Pressing this button unlocks the handle of a server drive tray. Take the centre of its opening at the surround's front face as datum: x right, y rearward, z up.

The opening is 9.5 wide and 10.8 high. From y 5.3 back, two side slots widen it to x ±5.7 at z ±3.95 to ±5.45. A catch behind must be driven 1.75 mm to the right by 2.5 mm of push. Its sloping face runs from x -4.5, y 11 to x -1.4, y 6.6 at z 0.5, at 35 degrees to the push. A stop for the button lies at y 15.1, behind the slots.

The return spring, 2.6 mm outside and 2.0 inside, stands on a plate at y 16.4 and is 8.8 long at rest, on the axis x 1, z -2.6. A thumb may press with 50 N. The button must not fall out forwards. Plastic to UL 94 V-0; 500,000 a year.

Two skirts do most of the work. They are 11 mm wide, against 9.4 mm for the face, so their shoulders catch in the side slots at y 5.3 and keep the button in. Their ends lie at y 12.6, exactly 2.5 mm before the stop, so a hard thumb loads the skirts and not the ramp.

A wedge, 1.2 mm thick with a 35-degree flank, meets the catch's slope and turns the 2.5 mm into 1.75 mm. A rib carries the spring's seat at y 7.6, and a flat peg, 1.1 by 1.5 mm, goes inside the coil.

The piece is PC-ABS V0, injection moulded and parted at the shoulders, with 0.6 degrees of draft. It is hollow behind the face to keep the walls near 1.2 mm. The front stands 0.4 mm proud and has a shallow dish, 5.8 mm across, for the fingertip.

The model, in CadQuery:

```python
"""Button. The centre of the opening lies at x 24.5 here; y and z run from the datum."""

from math import radians, sin, tan
import cadquery as cq

PLATE_Y = 16.4
DRAFT = 0.6
WALL = 1.2
BUTTON_X, BUTTON_Z, BUTTON_Y, STROKE = (19.8, 29.2), 5.3, -0.4, 2.5
DISH_D, DISH_DEPTH = 5.8, 0.5
SKIRT_X, SHOULDER_Y = (18.8, 29.8), 5.3
RAMP = (20, 11)
RAMP_ANGLE = 35
CAM_Z = 0.5
SHOE_Y = (15.1, PLATE_Y - 0.1)
SPRING_L = 8.8
BUTTON_SEAT = (25.5, PLATE_Y - SPRING_L, -2.6)


def ramp(y):
    """Where the cam between button and catch lies at depth y."""
    return RAMP[0] + (RAMP[1] - y) * tan(radians(RAMP_ANGLE))


def prism(x, height, y, draft, z=0, r=0):
    """A moulded block, x[0] to x[1] wide at y[0], that narrows by the draft toward y[1]; a negative draft widens."""
    grow = 2 * abs(y[1] - y[0]) * sin(radians(max(-draft, 0)))
    wide, narrow = y if draft >= 0 else y[::-1]
    outline = cq.Sketch().rect(x[1] - x[0] + grow, height + grow)
    if r:
        outline = outline.vertices().fillet(r + grow / 2)
    plane = cq.Plane((sum(x) / 2, wide, z), (1, 0, 0), (0, narrow - wide, 0))
    return cq.Workplane(plane).placeSketch(outline).extrude(abs(narrow - wide), taper=abs(draft))


def button_hollow():
    return prism((BUTTON_X[0] + WALL, BUTTON_X[1] - WALL), 2 * (BUTTON_Z - WALL), (BUTTON_Y + 1.5, SHOULDER_Y), -DRAFT, r=0.3)


x0, x1 = BUTTON_X
tip, skirt = RAMP[1] - STROKE - 0.2, (SHOULDER_Y, SHOE_Y[0] - STROKE)
seat_x, seat_y, seat_z = BUTTON_SEAT

button = (
    prism(BUTTON_X, 2 * BUTTON_Z, (SHOULDER_Y, BUTTON_Y), DRAFT, r=0.5)
    .faces("<Y").edges().chamfer(0.25)
    .cut(button_hollow())
)

# skirts: their shoulders keep it in the bezel, their ends stop on the catch's shoe
for s in (1, -1):
    button = button.union(prism(SKIRT_X, WALL - 0.1, skirt, DRAFT, s * (BUTTON_Z - WALL / 2 + 0.05)))

# wedge that drives the catch
wedge = [(x0 + 0.5, 0.5), (ramp(0.5), 0.5), (ramp(tip), tip), (x0 + WALL, tip), (x0 + WALL, SHOULDER_Y), (x0 + 0.5, SHOULDER_Y)]
button = button.union(
    cq.Workplane("XY").polyline(wedge).close().extrude(BUTTON_Z, both=True)
    .intersect(prism(BUTTON_X, WALL, (0, tip), DRAFT, CAM_Z))
)

# rib and peg for its spring
button = button.union(prism((seat_x - 0.65, seat_x + 0.65), 3.4, (0.5, seat_y), DRAFT, seat_z - 0.4))
button = button.union(prism((seat_x - 0.55, seat_x + 0.55), 1.5, (seat_y, skirt[1]), DRAFT, seat_z))

# dish for the fingertip
dish = (
    cq.Workplane("ZX", origin=((x0 + x1) / 2, BUTTON_Y, 0))
    .circle(DISH_D / 2)
    .extrude(DISH_DEPTH, taper=55)
)

result = button.cut(dish)
```
